A fixed camera stands on a ball in the top plate of a vehicle head, and an M6 screw pulls the ball down with 3 kN. This piece passes the pull to the plate. The ball's centre is the datum: the plate's underside is 41.5 mm below it, with a 58 mm hole. The ball's flat foot, 51.5 mm across and 40.5 mm below centre, swings with the camera. Before clamping, the camera turns 25° each side and nods 3° up to 12° down, and the screw swings with it. A cup under the screw's head slides on a ball surface of 54 mm radius round the same centre. A drive housing under the plate has a flat back 32 mm ahead. A 3 mm camera lead leaves on the left, seen from the front. Outdoor use; 100 a year.

Turning and nodding must both stay free until one screw locks them, so the dish is a shell round the ball's centre. Its underside has the 54 mm radius on which the cup slides. It is turned from 6061-T6, milled for the openings and anodised.

A spigot of 57.8 mm centres it in the plate's hole, and a 72 mm rim bears on the underside. The hollow goes down to 46.5 mm below centre: at 12° the foot's corner comes to 45 mm. That leaves up to 7.5 mm of metal beside the screw.

The screw swings in a slot 6.6 mm wide and 20.7 mm long, offset to the rear because the camera nods further down than up. In front the rim is cut back to 63 mm diameter, 0.5 mm clear of the housing. The ends of that cut meet the housing at 25° and stop the dish. They don't stop the camera: ball, cup and screw are round, so it can still turn about the screw and drag its lead against the notch. Whoever aims it turns dish and camera together, with the lead free in the notch, and goes no further than the stop. A notch 10 mm wide lets the lead out on the left.

The part in FreeCAD (millimetres):

```python
"""Clamp dish. It turns in the top plate; the aiming screw swings in its slot."""

import math
import FreeCAD as App
import Part
from FreeCAD import Vector

CLEAR = {2.5: 2.9, 3: 3.4, 4: 4.5, 5: 5.5, 6: 6.6, 8: 9}
SMALL_R = 3.5
TOP_T = 9.5
PEDESTAL_Y = -87
AIM_RANGE = 25
NOD_RANGE = (-3, 12)
BALL_Z = 32
PEDESTAL_HOLE = 58
DISH_R, DISH_D, DISH_NOSE, DISH_RIM, DISH_SPIGOT, DISH_FLOOR = 54, 72, 63, 3, 1, (16.5, -46.5)  # a shell round the ball's centre, under the top plate
DISH_NOTCH = -18, -1, 9  # for the camera's lead: its inner end, front and rear
AIM_SCREW = (6, 60)
PAN_Y = -204
DRUM_REAR = 85


def prism(edges, start, end):
    """Extrudes a closed outline between two heights."""
    face = Part.Face(Part.Wire(edges))
    face.translate(Vector(0, 0, start))
    return face.extrude(Vector(0, 0, end - start))


def line(a, b):
    return Part.LineSegment(a, b).toShape()


def arc(a, middle, b):
    return Part.Arc(a, middle, b).toShape()


def polar(r, angle):
    return Vector(r * math.cos(math.radians(angle)), r * math.sin(math.radians(angle)), 0)


def turned_with_ball(r, *profile):
    """Revolves points (radius, z) about z; the side from the last point back to the first lies on a ball round the origin."""
    middle = on_ball(r, (profile[-1][1] + profile[0][1]) / 2)
    # drawn on the -x side, so that the seam falls in the notch
    points = [Vector(-x, 0, z) for x, z in profile]
    edges = [line(a, b) for a, b in zip(points, points[1:])]
    edges.append(arc(points[-1], Vector(-middle[0], 0, middle[1]), points[0]))
    return Part.Face(Part.Wire(edges)).revolve(Vector(0, 0, 0), Vector(0, 0, 1), 360)


def on_ball(r, z):
    return math.sqrt(r ** 2 - z ** 2), z


DISH_Z = -BALL_Z - TOP_T
DISH_PILOT = PEDESTAL_HOLE / 2 - 0.1
DISH_INSIDE = [(DISH_PILOT - 1.2, DISH_Z + DISH_SPIGOT), DISH_FLOOR]
DISH_TOP = [(DISH_PILOT - 0.3, DISH_Z + DISH_SPIGOT), (DISH_PILOT, DISH_Z + DISH_SPIGOT - 0.3), (DISH_PILOT, DISH_Z), (DISH_D / 2, DISH_Z), (DISH_D / 2, DISH_Z - DISH_RIM)]
DISH_EDGE = on_ball(DISH_R, DISH_Z - DISH_RIM)


def rim_cut():
    """The rim is cut back in front; each end of the cut meets the drive housing's back at one end of the dish's turn."""
    gap = AIM_RANGE + math.degrees(math.acos((PEDESTAL_Y - PAN_Y - DRUM_REAR) / (DISH_D / 2)))
    start = 270 - gap
    nose, outer, r = DISH_NOSE / 2, DISH_D / 2 + 1, 2.5
    turn = math.degrees(math.asin(r / (nose + r)))
    # left end of the cut, from the outside in, with its rounded corner
    left = [
        polar(outer, start),
        polar(math.sqrt((nose + r) ** 2 - r ** 2), start),
        polar(nose + r, start + turn) + polar(r, start + turn / 2 - 135),
        polar(nose, start + turn),
    ]
    right = [Vector(-v.x, v.y, 0) for v in left]
    return [
        arc(left[0], Vector(0, -outer, 0), right[0]),
        line(right[0], right[1]),
        arc(right[1], right[2], right[3]),
        arc(right[3], Vector(0, -nose, 0), left[3]),
        arc(left[3], left[2], left[1]),
        line(left[1], left[0]),
    ]


def slot(y0, y1, width):
    """A slot along y between two end centres."""
    w = width / 2
    return [
        line(Vector(w, y0, 0), Vector(w, y1, 0)),
        arc(Vector(w, y1, 0), Vector(0, y1 + w, 0), Vector(-w, y1, 0)),
        line(Vector(-w, y1, 0), Vector(-w, y0, 0)),
        arc(Vector(-w, y0, 0), Vector(0, y0 - w, 0), Vector(w, y0, 0)),
    ]


end, front, rear = DISH_NOTCH
bottom = -DISH_R - 1

dish = turned_with_ball(DISH_R, (0, -DISH_R), (0, DISH_FLOOR[1]), *DISH_INSIDE[::-1], *DISH_TOP, DISH_EDGE)
dish = dish.cut(prism(rim_cut(), bottom, 0))

ends = [DISH_R * math.sin(math.radians(a)) for a in NOD_RANGE]
dish = dish.cut(prism(slot(ends[0], ends[1], CLEAR[AIM_SCREW[0]]), bottom, 0))

notch = Part.makeBox(end + DISH_D, rear - front, -bottom, Vector(-DISH_D, front, bottom))
corners = [e for e in notch.Edges if e.BoundBox.ZLength > 1 and e.CenterOfMass.x > end - 0.01]
dish = dish.cut(notch.makeFillet(SMALL_R, corners))

result = dish.removeSplitter()
Part.show(result)
```
